Please design the cover that closes the open top of a drone's cast X-shaped body and carries its removable canopy. Datum: body centre, x across, y to the tail.

- Body rim: four root ends 48 wide, their faces 240 from centre on the diagonals; concave flanks 154 from centre at the sides, 178 at nose and tail. M3 threads at (±156, ±75), (±75, ±174.6) and 236 out on each diagonal.
- Arm blocks stand against the root faces and rise 2 above the rim.
- Two batteries lift out through it, together covering x ±108, y -78 to 128.
- Canopy: M4 posts at (±137, ±159), 5 mm pins on M3 screws at (±112, 160), and a seal whose inner edge is 272 x 316 with 53 corners.
- A 7 mm panel socket at (0, -140).

The seal pushes with under 200 N. Hands and cables pass the opening. Salt spray outside. 100 a year.

This is a flat part with many holes, so I laser-cut it from 5052-H32, which stands salt air well, and paint it. At 2 mm it lies flush with the arm blocks. The outline follows the rim and stops 0.3 mm short of the root faces, so it never holds an arm block off its seat.

The opening is 256 x 300 mm with 45 mm corners. That leaves 20 mm beside the batteries, 11 mm at their rear corners, and an 8 mm land inside the seal. A 22 mm wide tongue reaches into the opening at the nose to carry the socket in a 7.2 mm hole.

Twelve 3.4 mm holes take the rim screws and two more the pins' screws. The canopy posts are self-clinching standoffs in 7.1 mm holes, because 2 mm of sheet gives an M4 thread too few turns. The outline and the opening have their edges broken by 0.3 mm, for hands and cables.

CAD program (FreeCAD, mm):

```python
"""Top plate."""

import math
import FreeCAD as App
import Part
from FreeCAD import Vector

WAIST_X, WAIST_Y = 154, 178  # half width and half length between the roots
ARM_ANGLES = (225, 315, 45, 135)  # the two front arms, then the two rear ones
ROOT_END, ROOT_W = 240, 48
END_WALL = 8
RIM_BOSS_IN = 5.5
RIM_SCREW_AT = 75  # from the middle of each flank
PLATE_T, PLATE_BREAK = 2, 0.3  # the edges that hands and cables meet are broken
PLATE_SETBACK, CLINCH_HOLE = 0.3, 7.1  # behind the roots' faces; M4 self-clinching standoffs
HATCH_W, HATCH_L, HATCH_R = 256, 300, 45  # opening of the top plate
TONGUE_W, TONGUE_Y, TONGUE_HOLE = 22, -140, 7.2  # it carries the canopy's socket
FLANGE_W, FLANGE_L, FLANGE_R = 292, 336, 9
KEY_X = 112
KEY_Y = 160
CLEAR = {3: 3.4, 4: 4.5, 5: 5.5}  # clearance holes

Z = Vector(0, 0, 1)


def polar(radius, angle):
    return radius * math.cos(math.radians(angle)), radius * math.sin(math.radians(angle))


def corners(width, length, x=0, y=0):
    return [(x + i * width / 2, y + j * length / 2) for j in (-1, 1) for i in (-1, 1)]


def both_sides(x, ys):
    return [(side * x, y) for y in ys for side in (-1, 1)]


ROOT_FAR, ROOT_NEAR = (ROOT_END + ROOT_W / 2) / math.sqrt(2), (ROOT_END - ROOT_W / 2) / math.sqrt(2)
FLANKS = [(angle, waist, ((ROOT_FAR - waist) ** 2 + ROOT_NEAR**2) / (2 * (ROOT_FAR - waist))) for angle, waist in ((0, WAIST_X), (90, WAIST_Y), (180, WAIST_X), (270, WAIST_Y))]
RIM_BOSSES = [tuple(App.Rotation(Z, angle).multVec(Vector(waist + r - math.sqrt((r + RIM_BOSS_IN) ** 2 - RIM_SCREW_AT**2), side * RIM_SCREW_AT, 0)))[:2] for angle, waist, r in FLANKS for side in (-1, 1)]
PLATE_SCREWS = RIM_BOSSES + [polar(ROOT_END - END_WALL / 2, angle) for angle in ARM_ANGLES]
CANOPY_SCREWS = corners(FLANGE_W - 2 * FLANGE_R, FLANGE_L - 2 * FLANGE_R)
KEY_PINS = both_sides(KEY_X, [KEY_Y])


def hatch_opening():
    box = Part.makeBox(HATCH_W, HATCH_L, PLATE_T, Vector(-HATCH_W / 2, -HATCH_L / 2, 0))
    return box.makeFillet(HATCH_R, [e for e in box.Edges if e.BoundBox.ZLength > PLATE_T / 2])


def tongue():
    r = TONGUE_W / 2
    root = TONGUE_Y - TONGUE_W  # inside the plate's rim
    a, b = Vector(-r, root, 0), Vector(r, root, 0)
    c, d = Vector(r, TONGUE_Y, 0), Vector(-r, TONGUE_Y, 0)
    wire = Part.Wire([
        Part.LineSegment(a, b).toShape(),
        Part.LineSegment(b, c).toShape(),
        Part.Arc(c, Vector(0, TONGUE_Y + r, 0), d).toShape(),
        Part.LineSegment(d, a).toShape(),
    ])
    return Part.Face(wire).extrude(Vector(0, 0, PLATE_T))


half = ROOT_END - PLATE_SETBACK
plate = Part.makeBox(2 * half, 2 * half, PLATE_T, Vector(-half, -half, 0))
plate.rotate(Vector(0, 0, 0), Z, 45)
for angle, waist, radius in FLANKS:
    flank = Part.makeCylinder(radius, PLATE_T, Vector(waist + radius, 0, 0))
    flank.rotate(Vector(0, 0, 0), Z, angle)
    plate = plate.cut(flank)
plate = plate.cut(hatch_opening()).fuse(tongue()).removeSplitter()

# the outline and the hatch, on both sides
outlines_and_hatch = [e for e in plate.Edges if abs(e.CenterOfMass.z - PLATE_T / 2) > PLATE_T / 4]
plate = plate.makeChamfer(PLATE_BREAK, outlines_and_hatch)

holes = []
for places, diameter in ((PLATE_SCREWS + KEY_PINS, CLEAR[3]), (CANOPY_SCREWS, CLINCH_HOLE), ([(0, TONGUE_Y)], TONGUE_HOLE)):
    for x, y in places:
        holes.append(Part.makeCylinder(diameter / 2, PLATE_T, Vector(x, y, 0)))

result = plate.cut(holes)
Part.show(result)
```
